- Place: right-hand edge of a 15 mm thick screen lid, between the front sheet's side flange and the screen module.
- Datum: y forward of the hinge axis; z from the lid's front face; depth inward from the flange's inner face.
- Screen module: side at depth 1.6, back at z 12, back edges chamfered 1. Its screws pass through at y 87 and 267.
- Hinge arm: side at depth 1.5, from y 20 to 49; back at z 11.9, its outer edge chamfered 1.5. At y 20 it steps out to depth 0. Its screws pass through at y 24.5 and 43.5.
- Lid's back: underside at z 14. Two M3 screws at y 127 and 227 must find their thread here.
- All screws: M3, z 7.
- Front sheet: inner face z 1, bend radius 1.
- Beam across the lid, beyond the screen: near face at y 304.8, z 1 to 11.
- Moment: the hinge holds 5 N m against a push on the handle, 349 mm from the axis. Spread it along the lid.
- 3,000 a year.

A gap of 1.5 mm takes one thickness of sheet, so the web is 1.5 mm DC01 steel. It runs 283 mm, past the hinge arm and nearly the whole screen, and starts 0.2 mm clear of the front sheet's bend.

A flat strip would be weak against the hinge's moment. I fold its upper edge inward over the back of the screen, in the 2 mm under the lid's back. The angle's weakest place is the hinge screw's hole at y 43.5. The moment there is 5 × 305.5/349 = 4.4 N m, and the section modulus about 37 mm³, so it would see about 120 MPa with no help from the sheets round it.

Four holes of 3.2 mm let the screen and hinge screws through. Two are tapped M3 for the lid's back. The piece is laser-cut, bent, tapped and zinc-plated.

CAD program (CadQuery, mm):

```python
"""Right panel bracket. Screwed between bezel and LCD, it takes the back's side screws and shares the hinge's moment.

Here x runs outward from the lid's middle and y toward the hinge: the side flange's inner face lies at x 216.8,
the hinge axis at y 329 and the lid's front face at z 28.
"""

import cadquery as cq

SHEET, HEAVY = 1.0, 1.5  # steel gauges, each bent at an inside radius of one thickness
LID_X = 219
LID_REAR = 311
BEZEL_X = LID_X - SHEET - 0.2
SCREEN_Y = 152
MODULE, MODULE_Z = (430.4, 254.6), (30.5, 40)  # 18.5-inch panel outline
PANEL_SCREWS = (SCREEN_Y - 90, SCREEN_Y + 90)  # the panel's own side threads
SIDE_SCREWS = (102, 202)
SIDE_SCREW_Z = 35
LEAF_SCREWS = (285.5, 304.5)
SEAT_Y = SCREEN_Y - MODULE[1] / 2 - 0.5, SCREEN_Y + MODULE[1] / 2 + 0.5  # the LCD lies between the beam and the hinge leaves
FLANGE_END = LID_REAR - 2.5

x, ys, top = BEZEL_X - SHEET, (SEAT_Y[0] + 1, FLANGE_END), MODULE_Z[1] + HEAVY
side = cq.Workplane("YZ", origin=(x, 0, 0))

bracket = (
    cq.Workplane("XZ", origin=(0, ys[0], 0))
    .moveTo(x, 30.2)
    .lineTo(x, top - 2 * HEAVY)
    .tangentArcPoint((x - 2 * HEAVY, top), relative=False)
    .lineTo(x - 11, top)
    .lineTo(x - 11, top - HEAVY)
    .lineTo(x - 2 * HEAVY, top - HEAVY)
    .tangentArcPoint((x - HEAVY, top - 2 * HEAVY), relative=False)
    .lineTo(x - HEAVY, 30.2)
    .close()
    .extrude(ys[0] - ys[1])
    .copyWorkplane(side)
    .pushPoints([(y, SIDE_SCREW_Z) for y in SIDE_SCREWS])
    .hole(3, HEAVY)  # tapped M3
    .copyWorkplane(side)
    .pushPoints([(y, SIDE_SCREW_Z) for y in PANEL_SCREWS + LEAF_SCREWS])
    .hole(3.2, HEAVY)
)

result = bracket
```
